- Job: first segment of a robot thumb, pulled shut by a rod.
- Datum: knuckle pivot (0, 0), X toward the middle joint, Y toward the closing side, mm.
- M3 pivots at (0, 0), in a steel bracket on the inner face, and at (25, 0), where the next segment turns on the inner face.
- Rod: ball stud, M2 thread, at (9, 2.9), ball on the outer face, up to 10 N.
- Tip link: M2 pin at (27.6, 7), link on the outer face; flush on the inner face.
- The next segment carries an M2 nut, 4 mm across flats and 4.7 across corners, that reaches into this piece's layer. It circles (25, 0) from (35.5, -5.7) when open to (35.6, 5.4) at full curl, where this piece must stop it.
- 800 a year, one per hand; dry, indoors.

The nut's path shapes the far end. It runs 11.9 mm from the middle joint, so a 9 mm radius there clears the nut's corners by about 0.6 mm. A lobe of 3 mm radius, centred 9 mm from the joint at 50 degrees, then stands in the path and meets the nut at full curl. On this piece, the stop costs no extra part.

The piece is a 4 mm cast acrylic plate, laser cut, with its pin holes drilled 0.1 mm over the screws. A second lobe, 3.5 mm in radius, surrounds the tip link's pin and leaves 1.5 mm round the head sunk in the inner face.

The knuckle end is a round of 10.5 mm radius that takes in both pivot and ball stud, with 7 mm from the pivot's centre to the nearest edge.

The model, in CadQuery:

```python
"""Thumb root."""

from math import cos, radians, sin

import cadquery as cq

PLATE = 4
M2_DRILL, M3_DRILL = 2.1, 3.1  # pivots drilled in the acrylic, for little play
SINK_D = 4
INSIDE_R = 1.5  # inside corners of the acrylic are rounded, so that cut edges don't crack


def polar(r, angle, centre=(0, 0)):
    return centre[0] + r * cos(radians(angle)), centre[1] + r * sin(radians(angle))


joint = (25, 0)
ball = polar(9.5, 18)
root_pin = polar(7.5, 70, joint)
THUMB_ROOT_EDGE, THUMB_HEEL = [(2, -8), (25, -8.5), (25, 7.5), (2, 9)], ((3.5, 0.5), 10.5)
THUMB_LOBE = (polar(9, 50, joint), 3)  # meets the stop screw's nut at full curl
BIG_JOINT_R = 9
LOBE_R = 3.5

# A polygon joined with discs (centre, radius)
plate = cq.Workplane("XY").polyline(THUMB_ROOT_EDGE).close().extrude(PLATE)
for centre, r in [THUMB_HEEL, (joint, BIG_JOINT_R), (root_pin, LOBE_R), THUMB_LOBE]:
    plate = plate.union(cq.Workplane("XY").center(*centre).circle(r).extrude(PLATE))
plate = plate.edges("|Z").fillet(INSIDE_R)

# Pivot holes; sunk heads let the next layer pass
result = (
    plate
    .faces(">Z").workplane(origin=(0, 0, 0))
    .pushPoints([(0, 0), joint]).hole(M3_DRILL)
    .faces(">Z").workplane(origin=(0, 0, 0))
    .pushPoints([ball]).hole(M2_DRILL)
    .faces("<Z").workplane(origin=(*root_pin, 0))
    .cskHole(M2_DRILL, SINK_D, 90)
)
```
